Design the pinion that drives a servo's output gear. It turns on a fixed pin and carries a separate wheel that drives it. Heights are from the thrust washer it stands on.
- Pin: hardened, 2.005 mm across; play on it shows up at the output, so keep it near 0.01 mm.
- Output gear: 32 teeth, module 0.5, 20°, shift -0.35, axis 11 mm away, from +0.1 to +4.1, and it may rise 0.1 mm. It takes 1.23 N m at stall.
- Wheel: bore 4.5 mm, ground, 1.8 mm long, 12.5 mm across its teeth. It reaches over the output gear and must not touch it. It brings in 0.5 N m.
- Fixed end stop at +6.3, 3.6 mm across; leave 0.1 mm of end float.
- 2,000 a year, greased, reversing all the time.

An 11 mm centre distance leaves 44 - 32 = 12 teeth. I shift them outward by 0.35, which avoids undercut and thickens the roots. They carry 1.23 / 0.008 = 154 N, about 250 MPa on the 4 mm shared face, so the material is 16MnCr5, hobbed, case-hardened and ground.

The teeth are 4.4 mm long, a little more than the output gear needs. Their upper end is the wheel's shoulder and holds it at least 0.2 mm clear of the output gear. Above it a stub 1.8 mm long, ground to 4.518 mm, is pressed into the wheel. The whole is 6.2 mm long, which leaves the 0.1 mm of float.

The bore runs right through at 2.013 mm, 0.008 mm over the pin. Hardening and pressing both move it, so it gets its last honing with the wheel on. Between bore and tooth root there is 1.5 mm of steel.

CAD program (build123d, mm):

```python
"""Third pinion."""

import math
from collections import namedtuple
from build123d import *

Gear = namedtuple("Gear", "module teeth shift z face thinned")
PRESSURE_ANGLE = 20
FLOAT, SHIM_T = 0.1, 0.1  # end float on the pin, between faces held to 0.02; the shim is the thrust washer, chosen to give that float
WHEEL_1 = Gear(0.3, 44, -0.45, 25.3, 1.2, 0.025)
PINION_1 = Gear(0.3, 14, 0.35, WHEEL_1.z + WHEEL_1.face, 1.9, 0.02)
PINION_3 = Gear(0.5, 12, 0.35, PINION_1.z + PINION_1.face + FLOAT / 2 + SHIM_T, 4.4, 0.01)
WHEEL_3 = Gear(0.4, 30, -0.35, PINION_3.z + PINION_3.face, 2.5, 0.01)
STUB_PRESS = 0.018
PIN_M6 = 2.005
PIN_PLAY = 0.008
STUB_3_D = 4.5
GEAR_EDGE = 0.1
DISH_DEPTH = 0.7
UP = (Align.CENTER, Align.CENTER, Align.MIN)
PIN_BORE = PIN_M6 + PIN_PLAY


def polar(r, angle):
    return r * math.cos(angle), r * math.sin(angle)


def tip_d(gear):
    return gear.module * (gear.teeth + 2 + 2 * gear.shift)


def root_d(gear):
    return gear.module * (gear.teeth - 2.5 + 2 * gear.shift)


def toothed(gear, angle=PRESSURE_ANGLE, tip=None):
    """Involute teeth with round roots; the first tooth points along +x."""
    alpha, pitch = math.radians(angle), gear.module * gear.teeth / 2
    base, root = pitch * math.cos(alpha), root_d(gear) / 2
    foot, top = max(base, root + gear.module / 4), (tip or tip_d(gear)) / 2
    thick = gear.module * (math.pi / 2 + 2 * gear.shift * math.tan(alpha)) - gear.thinned
    involute = lambda a: math.tan(a) - a
    flank = [(r, thick / (2 * pitch) + involute(alpha) - involute(math.acos(base / r))) for r in (foot, (foot + top) / 2, top)]
    step = 2 * math.pi / gear.teeth
    with BuildSketch() as sketch:
        with BuildLine():
            for middle in (k * step for k in range(gear.teeth)):
                rising, falling = ([polar(r, middle + side * half) for r, half in flank] for side in (-1, 1))
                ThreePointArc(*rising)
                ThreePointArc(rising[2], polar(top, middle), falling[2])
                ThreePointArc(*falling[::-1])
                ThreePointArc(falling[0], polar(root, middle + step / 2), polar(foot, middle + step - flank[0][1]))
        make_face()
    return sketch.sketch


def round_edges(part, z, d):
    """The circular edges of that diameter at that height."""
    return [e for e in part.edges().filter_by(GeomType.CIRCLE) if abs(e.arc_center.Z - z) < 1e-4 and abs(2 * e.radius - d) < 1e-4]


gear = PINION_3
stub_d = STUB_3_D + STUB_PRESS
stub_l = WHEEL_3.face - DISH_DEPTH

with BuildPart() as part:
    extrude(toothed(gear), amount=gear.face)
    with Locations((0, 0, gear.face)):
        Cylinder(stub_d / 2, stub_l, align=UP)
    chamfer(round_edges(part, gear.face + stub_l, stub_d), GEAR_EDGE)
    Hole(PIN_BORE / 2)

result = part.part
```
